Four steering fins stand round the tail of an underwater vehicle, which makes 32 a year. Each should give about 130 N of side force at 6 knots and turns 25 degrees either way. Its drive has 5 N m, part of which goes to seals and bearings, so keep the water's own torque under 2 N m.

Distances are from the hull's axis along the fin's shaft. The fin is glued onto a metal spar 18 mm across, with two flats 11.95 mm apart that lie parallel to the hull when the fin is straight. The spar ends at 270 mm. An M6 socket screw with a 10 mm head goes down through it from outside and must stay reachable. The tail's skin crosses the shaft at 192 mm and slopes inward toward the stern at 11 degrees; the fin must not rub on it. The fin works fully wet, at up to 30 bar.

At 6 knots the dynamic pressure is 4.9 kPa. A chord of 160 mm and a span of about 164 mm give 0.026 m², so a lift coefficient near 1 yields the 130 N.

To keep the torque low I place the shaft close to the quarter-chord line. At mid-span that line runs about 8 mm ahead of the shaft, which makes 1 N m.

The section is a symmetrical NACA form, 26 mm thick. Its thickest part lies over the spar and leaves about 7 mm of wall beside each flat. The tail edge is 1.6 mm, blunt enough to print and handle.

Powder-printed PA12 makes the curved shape and the flatted socket in one piece without a mould. The solid body has no air space for the sea to crush. An 11 mm hole from the tip lets the screw and its key reach the spar's end. The screw's head passes through this hole, so it holds only the spar; the fin is held by glue, for which the socket leaves 0.1 mm all round. The root follows the skin's slope with a 3 mm gap.

The model, in FreeCAD:

```python
"""Fin."""

import FreeCAD as App
import Part
from FreeCAD import Vector
from math import asin, cos, degrees, radians, sin, sqrt, tan

HULL_R = 232.5
TAIL_START, TAIL_ARCS = -1022, [(250, 8), (3800, 20)]
CONE_PLAY = 0.25  # the tail's skin starts so far outside the hull's radius
CAP_HEAD = {3: (5.5, 2.5), 4: (7, 3), 5: (8.5, 4), 6: (10, 5), 8: (13, 6), 10: (16, 8)}  # ISO 4762: across, key
SLIP = 0.05  # off the diameter of a spigot
FIN_X = -1280
SOCKET_D = 12
SPAR_D, SPAR_TOP = 18, 270
FIN_CHORD, FIN_T, FIN_TAIL_T, FIN_TIP, FIN_GAP, FIN_TIP_SLOPE = 160, 26, 1.6, 359, 3, 11
FIN_LEAD, FIN_SWEEP, FIN_FOOT = 62, 6.5, 150  # the leading edge stands FIN_LEAD ahead of the shaft at FIN_FOOT


def arcs_of(arcs, r):
    """Tangent arcs that leave the cylinder: (centre along, centre radius, radius, first slope, last slope)."""
    s, first, out = 0, 0, []
    for radius, last in arcs:
        radius = radius or r / cos(radians(first))
        cs, cr = s - radius * sin(radians(first)), r - radius * cos(radians(first))
        out.append((cs, cr, radius, first, last))
        s, r, first = cs + radius * sin(radians(last)), cr + radius * cos(radians(last)), last
    return out


TAIL = (TAIL_START, -1, arcs_of(TAIL_ARCS, HULL_R + CONE_PLAY))


def surface(end, x, inset=0):
    """Radius and slope of the nose or tail at x, so far inside the skin."""
    start, way, arcs = end
    s = max((x - start) * way, 0)
    cs, cr, radius, *_ = next((a for a in arcs if s <= a[0] + (a[2] - inset) * sin(radians(a[4]))), arcs[-1])
    slope = asin(min((s - cs) / (radius - inset), 1))
    return cr + (radius - inset) * cos(slope), way * degrees(slope)


SPAR_FLATS = SOCKET_D - SLIP


def foil(lead, z, chord=FIN_CHORD):
    """A NACA four-digit section with its nose at x = lead and a blunt tail."""
    def half(u):
        return 5 * FIN_T * (0.2969 * sqrt(u) - 0.126 * u - 0.3516 * u ** 2 + 0.2843 * u ** 3 - 0.1036 * u ** 4) + u * FIN_TAIL_T / 2
    side = [(lead - chord * u, half(u)) for u in ((k / 10) ** 2 for k in range(11))]
    points = [Vector(x, y, z) for x, y in [*side[:0:-1], *((x, -y) for x, y in side)]]
    skin = Part.BSplineCurve()
    skin.interpolate(points)
    return Part.Wire([skin.toShape(), Part.LineSegment(points[-1], points[0]).toShape()])


def above(z, angle):
    """A large block on the plane that crosses the shaft at z, turned about y."""
    size = 1000
    block = Part.makeBox(size, size, size, Vector(-size / 2, -size / 2, 0))
    block.Placement = App.Placement(Vector(0, 0, z), App.Rotation(Vector(0, 1, 0), angle))
    return block


top = FIN_TIP + 30
root, slope = surface(TAIL, FIN_X)
fin = Part.makeLoft([foil(FIN_LEAD, FIN_FOOT), foil(FIN_LEAD - (top - FIN_FOOT) * tan(radians(FIN_SWEEP)), top)], True, True)
fin = fin.cut(above(FIN_TIP, -FIN_TIP_SLOPE))
fin = fin.common(above(root + FIN_GAP, slope))

# socket for the spar: a circle with two flats
r, y = SPAR_D / 2 + 0.1, SPAR_FLATS / 2 + 0.1
x = sqrt(r ** 2 - y ** 2)
a, b, c, d = [Vector(px, py, SPAR_TOP) for px, py in ((x, -y), (x, y), (-x, y), (-x, -y))]
socket = Part.Face(Part.Wire([
    Part.Arc(a, Vector(r, 0, SPAR_TOP), b).toShape(),
    Part.LineSegment(b, c).toShape(),
    Part.Arc(c, Vector(-r, 0, SPAR_TOP), d).toShape(),
    Part.LineSegment(d, a).toShape(),
]))
fin = fin.cut(socket.extrude(Vector(0, 0, FIN_FOOT - SPAR_TOP)))
fin = fin.cut(Part.makeCylinder(CAP_HEAD[6][0] / 2 + 0.5, top))

result = fin
Part.show(result)
```
